- Closes the back of a robot joint's motor and holds the shaft's rear bearing.
- Datum: the end face of the motor housing, + into the motor.
- Housing: 95 outside, bore 85.04; three M2.5 threads on a 90 circle at 0, 120 and 240°; a 2 mm pin hole on that circle at 90°.
- Bearing 30 x 42 x 7, from -3.5 to +3.5. It takes the gear's thrust, 170 N either way, without shifting.
- Windings begin at +2.5, from 65.6 to 80.2 across; the rotor at +8.
- Behind, at -5, sit a brake and a sensor carrier: M3 screws on a 70 circle, at 20, 140 and 260° and at 60, 180 and 300°; 2 mm pins at 45 and 165°.
- The motor's plug, 11.4 x 5.3, passes at radius 33, 204°.
- The gear's cam may run 0.02 off the axis.
- 600 a year.

The bearing straddles the joint face, so a flat plate would not hold it. I turn a 5 mm plate with a boss in the middle: 52 across, rising inside the windings, where there is room for it.

Thrust comes both ways. Toward the back, a lip 1.5 thick stops the outer ring. Toward the motor, a thin plate on three M2 screws clamps it. The seat is 6.9 deep for a 7 mm bearing, so the plate presses on the ring and not on the boss.

A spigot, 85.03 across, centres the cap with 0.01 of play, which helps to keep the cam within 0.02. It is only 1.5 high, to stay 1 mm off the windings.

6061 is strong enough: 170 N on three screws is under 60 N each. The M3 threads go right through. The plug's slot, 16 x 6, lies across the radius, clear of the boss. Its ends are round: where it is 5.3 wide it is 12.8 long, and the plug, 11.4 long with square corners, passes. A slot of 13 x 6 would be only 9.8 long there, and would stop it. I ask the grommet's designer for one that fills 16 x 6.

The model, in CadQuery:

```python
"""End cap 25. The brief's datum, the housing's end face, lies at z = -27.5; + is into the motor here too."""

import math
import cadquery as cq

GEAR_FIT = 0.01  # comes off the diameter of the gear's spigot and the end cap's: with the cam pressed on, they leave it 0.01 off the gear's axis, where 0.02 is allowed
PRESS = 0.02
BOND = 0.04  # glue line of a round seat, on the diameter
PITCH = {2: 0.4}
CLOSE = {2.5: 2.7}  # ISO 273, fine
REAM_STOCK, REAM_ROOM = 0.2, 1  # a blind reamed hole is drilled so much smaller and deeper
CAP_PLATE, CAP_SPIGOT, CAP_LIP = 5, 1.5, 1.5
RETAINER_T, RETAINER_EAR, RETAINER_NIP = 1, 5, 0.1  # the plate that clamps the rear bearing's outer ring, which stands so far proud of its seat
WINDING_ROOM = 1
CAP_SCREWS = 3
PIN = 2
PIN_LENGTH = 6
CAP_PIN_ANGLE = 90
SMALL_SCREW = 2
SMALL_SCREW_LENGTH = 5
POST_ANGLE = 45
EAR_ANGLE, LEG_ANGLE = 20, 60  # first of the three screws of brake and retainer, and of the carrier
LEAD_ANGLE, LEAD_SLOT = 204, (16, 6)  # the end cap's slot, through which the motor's plug passes (MR30, 11.4 x 5.3); with its round ends it is 12.8 long where it is 5.3 wide

post_circle = 70
post = 3  # thread
lead_r = 33  # where the motor, brake and encoder leads run

motor_d = 85  # frameless motor
stack = 13
winding = 5.5
barrel = 95
cap_screw = 2.5
bearing_d = 42
bearing_w = 7
seal_d = 37

stack_back = -WINDING_ROOM - winding - stack
barrel_end = stack_back - winding - WINDING_ROOM - CAP_SPIGOT
cap_back = barrel_end - CAP_PLATE
rear_bearing = cap_back + CAP_LIP
retainer = rear_bearing + bearing_w
retainer_circle = bearing_d + 4.5
lip_d = min(seal_d - 1.5, bearing_d - 2.5)  # shoulders that touch a bearing's outer ring only


def polar(radius, angle):
    return radius * math.cos(math.radians(angle)), radius * math.sin(math.radians(angle))


def circle_of(diameter, count, start=0):
    return [polar(diameter / 2, start + 360 * k / count) for k in range(count)]


cap_holes = circle_of((barrel + motor_d) / 2, CAP_SCREWS)
cap_pin = polar((barrel + motor_d) / 4, CAP_PIN_ANGLE)
retainer_holes = circle_of(retainer_circle, 3, EAR_ANGLE)
ear_holes = circle_of(post_circle, 3, EAR_ANGLE)
leg_holes = circle_of(post_circle, 3, LEG_ANGLE)
leg_pins = circle_of(post_circle, 3, POST_ANGLE)[:2]


def corners(outline):
    """Radius and z of an outline of (diameter, z) or (diameter, z, chamfer) corners."""
    points = [cq.Vector(d / 2, z) for d, z, *_ in outline]
    out = []
    for k, (here, corner) in enumerate(zip(points, outline)):
        around = (points[k - 1], points[(k + 1) % len(points)])
        out += [here + (p - here).normalized() * corner[2] for p in around] if len(corner) > 2 else [here]
    return [(p.x, p.y) for p in out]


def discs(places, diameter, z, depth):
    return cq.Workplane("XY", origin=(0, 0, z)).pushPoints(places).circle(diameter / 2).extrude(depth)


def tap_drill(thread):
    return thread - PITCH[thread]


PIN_DEPTH = PIN_LENGTH / 2 + 0.5
RETAINER_THREAD = round(SMALL_SCREW_LENGTH - RETAINER_T + 1.6 * PITCH[SMALL_SCREW], 1)

# The retainer lies on a boss
boss, top = retainer_circle + RETAINER_EAR + 0.5, retainer - RETAINER_NIP
pilot, spigot = motor_d + BOND - GEAR_FIT, barrel_end + CAP_SPIGOT
end_cap_outline = [
    (lip_d, cap_back, 0.3),
    (barrel - 0.1, cap_back, 0.2),
    (barrel - 0.1, barrel_end),
    (pilot, barrel_end),
    (pilot, spigot, 0.3),
    (boss, spigot),
    (boss, top),
    (bearing_d, top, 0.3),
    (bearing_d, rear_bearing),
    (lip_d, rear_bearing),
]

# A slot across the radius, where the motor's lead leaves the end cap
lead_slot = (
    cq.Workplane("XY", origin=(0, 0, cap_back))
    .center(*polar(lead_r, LEAD_ANGLE))
    .slot2D(*LEAD_SLOT, LEAD_ANGLE + 90)
    .extrude(CAP_PLATE + CAP_SPIGOT)
)

cap = (
    cq.Workplane("XZ")
    .polyline(corners(end_cap_outline))
    .close()
    .revolve(360, (0, 0, 0), (0, 1, 0))
    .cut(discs(cap_holes, CLOSE[cap_screw], cap_back, CAP_PLATE + CAP_SPIGOT))
    .cut(discs([cap_pin], PIN + PRESS, cap_back, CAP_PLATE))
    .cut(discs(ear_holes + leg_holes, post, cap_back, CAP_PLATE + CAP_SPIGOT))
    .cut(discs(leg_pins, PIN + PRESS, cap_back, PIN_DEPTH))
    .cut(discs(leg_pins, PIN - REAM_STOCK, cap_back, PIN_DEPTH + REAM_ROOM))
    .cut(discs(retainer_holes, SMALL_SCREW, top, -RETAINER_THREAD))
    .cut(discs(retainer_holes, tap_drill(SMALL_SCREW), top, cap_back - top))
    .cut(lead_slot)
)

result = cap
```
